Two ball bearings at the tip of a robot arm carry the spindle that turns the tool. They go into their housing from below and have to be held there. Datum: the lower bearing's bottom face, z positive downward.
- Bearing: outer ring 37 mm outside, inner ring 28.8; the stack stands 0.3 proud of the housing's face.
- Housing: 53 across, four M2.5 threads on a 42 mm circle at 0°, 90°, 180° and 270°.
- Eight M3 cap screws, heads 5.5 across, sit in the housing on a 45 mm circle, first at 22.5°. They must stay within reach of a key with the bearings held.
- Spindle: 28.6 across, with a turning flange of 32 that begins at z = 5.
- Load: an estimated 1.5 kN downward when the lift hits its end stop.
- 1,500 a year; it looks down on the work.

The job is a flat ring with holes, so I laser cut it from 3 mm S235, countersink it and blacken it.

The bore is 31 mm. It clears the spindle by 1.2 and the inner ring, and covers the whole face of the outer ring, which is about 1.9 mm wide. As the bearings stand 0.3 proud, the plate presses on them and not on the housing.

At 1.5 kN each of the four M2.5 screws takes 375 N, or about 110 MPa on 3.4 mm². Countersunk heads keep the underside flush, and a gap of 2 mm stays above the turning flange.

The outside is 50 mm, within the housing. Eight 6.4 mm holes on the 45 mm circle break through that edge as notches and let the mounting screws in and out. The housing can therefore be unscrewed from the arm with its bearings still held. Between notch and countersink 2.5 mm of metal remains.

CAD program (build123d, mm):

```python
"""Spindle retainer. Here z points up from its underside, where the countersinks are; the bearing's face, the brief's datum, lies at z = 3."""

import math
from dataclasses import dataclass
from build123d import *

PITCH = {2.5: 0.45, 3: 0.5, 4: 0.7, 5: 0.8, 6: 1, 8: 1.25}
CLEAR = {2.5: 2.9, 3: 3.4, 4: 4.5, 5: 5.5, 8: 9}
UP = (0, 0, 1)
ON_TOP = (Align.CENTER, Align.CENTER, Align.MIN)


def ring(pcd, count, start=0, at=(0, 0)):
    """Places on a bolt circle; count may be a list of angles."""
    angles = [start + 360 * k / count for k in range(count)] if isinstance(count, int) else count
    return [(at[0] + pcd / 2 * math.cos(math.radians(a)), at[1] + pcd / 2 * math.sin(math.radians(a))) for a in angles]


def level(spots, z):
    return [(x, y, z) for x, y in spots]


@dataclass
class Holes:
    """Like holes. kind: "drill", "flat" (a counterbore), "ream", "tap" or "sink" (for a countersunk head)."""
    name: str
    spots: list
    along: tuple
    d: float
    depth: float
    kind: str = "drill"
    through: bool = False
    fine: float = 0
    mouth: float = 0  # its chamfer

    @property
    def pitch(self):
        return self.fine or PITCH[self.d]

    @property
    def core(self):
        return round(self.d - self.pitch, 2)

    @property
    def core_depth(self):
        return self.depth + (0 if self.through else 2 * self.pitch)


TIP_RETAINER_T = 3
TIP_PCD = 45
TIP_SCREWS = 8
TIP_RETAINER_D = 50
TIP_RETAINER_PCD = 42


def drill(*sets):
    """Cuts sets of holes into the part that is being built."""
    for h in sets:
        with Locations(*[Plane(at, z_dir=h.along).location for at in h.spots]):
            Cylinder(h.d / 2, h.depth, align=ON_TOP, mode=Mode.SUBTRACT)
            if h.kind == "tap" and not h.through:
                Cylinder(h.core / 2, h.core_depth, align=ON_TOP, mode=Mode.SUBTRACT)
            if h.kind == "sink":
                Cone(h.d, h.d / 2, h.d / 2, align=ON_TOP, mode=Mode.SUBTRACT)
            if h.mouth:
                Cone(h.d / 2 + h.mouth, h.d / 2, h.mouth, align=ON_TOP, mode=Mode.SUBTRACT)


def discs(spots, d):
    with BuildSketch() as plan:
        with Locations(*spots):
            Circle(d / 2)
    return plan.sketch


TIP_MOUNT = ring(TIP_PCD, TIP_SCREWS, 22.5)
TIP_RETAINER_SCREWS = ring(TIP_RETAINER_PCD, 4)
TIP_LIP = 33
TIP_RETAINER_HOLES = [Holes("screws", level(TIP_RETAINER_SCREWS, 0), UP, CLEAR[2.5], TIP_RETAINER_T, "sink", True)]


def spindle_retainer_plan():
    with BuildSketch() as plan:
        Circle(TIP_RETAINER_D / 2)
        Circle(TIP_LIP / 2 - 1, mode=Mode.SUBTRACT)
        add(discs(TIP_MOUNT, 6.4), mode=Mode.SUBTRACT)  # a key reaches the mounting screws
    return plan.sketch


plan = spindle_retainer_plan()
thickness = TIP_RETAINER_T
holes = TIP_RETAINER_HOLES

with BuildPart() as body:
    extrude(plan, thickness, dir=UP)
    drill(*holes)

result = body.part
```
